Ten cables climb inside the steel column of a band saw, and they need tying at five heights so that none hangs on its gland or touches the welding transformer in front. Design the cross-piece that holds them; 2,000 are needed a year. It spans the 283 mm between the column's two side walls, goes in while the back is still open, and the cables lie on its front, 56 mm ahead of the back plate that closes the column later. Measured from a line 141 mm from the right-hand wall, nine cables stand 24 mm apart, from -96 to +96 mm, and a tenth at -12 mm. They are 5 or 9 mm thick and are held by ordinary cable ties up to 7 mm wide. The only load is the cables' own weight and a pull while wiring.

The load is only cables, so a 20 mm strip of 2 mm S235 is enough, laser cut, folded twice and powder coated with the column.

- **Feet.** Each end is turned back by 25 mm and lies flat on its wall. That gives the weld an edge to run along, and the feet point to the open back, where the torch comes in. They end 31 mm short of the back plate.
- **Slots.** Eighteen slots stand 12 mm apart, so every cable, including the odd one at -12 mm, has a slot 6 mm to each side. A tie goes in through one and out through the other. Only that odd cable shares its slots with its neighbours.
- **Slot length.** 8 mm passes a 7 mm tie and leaves 6 mm of steel above and below.

One pattern serves all five heights, so there is one piece to cut.

CAD program (CadQuery, mm):

```python
"""Cable rung."""

import cadquery as cq

SKIN = 3
PLATE = 4
COVER_T = 2
COLUMN_RIGHT = 430
COLUMN_LEFT = 720
COLUMN_MID = (COLUMN_RIGHT + COLUMN_LEFT) / 2
SIGNAL_CABLE = 5
POWER_CABLE = 9
CABINET_CABLES = {**dict.fromkeys(("Potentiometer", "Upper interlock", "Lamp", "Meter", "Lower interlock"), SIGNAL_CABLE), **dict.fromkeys(("Buttons", "Welder", "Feeder", "Motor"), POWER_CABLE)}
LANE_PITCH = 24
LANES = {name: COLUMN_MID + LANE_PITCH * (k - len(CABINET_CABLES) // 2) for k, name in enumerate(CABINET_CABLES)}  # each cable climbs the column in line with its gland
RUNG_H = 20
RUNG_FOOT = 25


def make_cable_rung():
    right, left = COLUMN_RIGHT + PLATE - COLUMN_MID, COLUMN_LEFT - SKIN - COLUMN_MID
    rung = (
        cq.Workplane("XY", origin=(right, 0, 0))
        .box(left - right, RUNG_H, RUNG_FOOT, centered=(False, True, False))
        .edges("|Y and <Z")
        .fillet(2 * COVER_T)
    )
    inside = (
        cq.Workplane("XY", origin=(right + COVER_T, 0, COVER_T))
        .box(left - right - 2 * COVER_T, RUNG_H, RUNG_FOOT - COVER_T, centered=(False, True, False))
        .edges("|Y and <Z")
        .fillet(COVER_T)
    )
    # a tie passes through the slots on both sides of its cable
    slots = (
        cq.Workplane("XY")
        .rarray(LANE_PITCH / 2, 1, 2 * len(LANES), 1)
        .slot2D(8, 4, 90)
        .extrude(COVER_T)
    )
    return rung.cut(inside).cut(slots)


result = make_cable_rung()
```
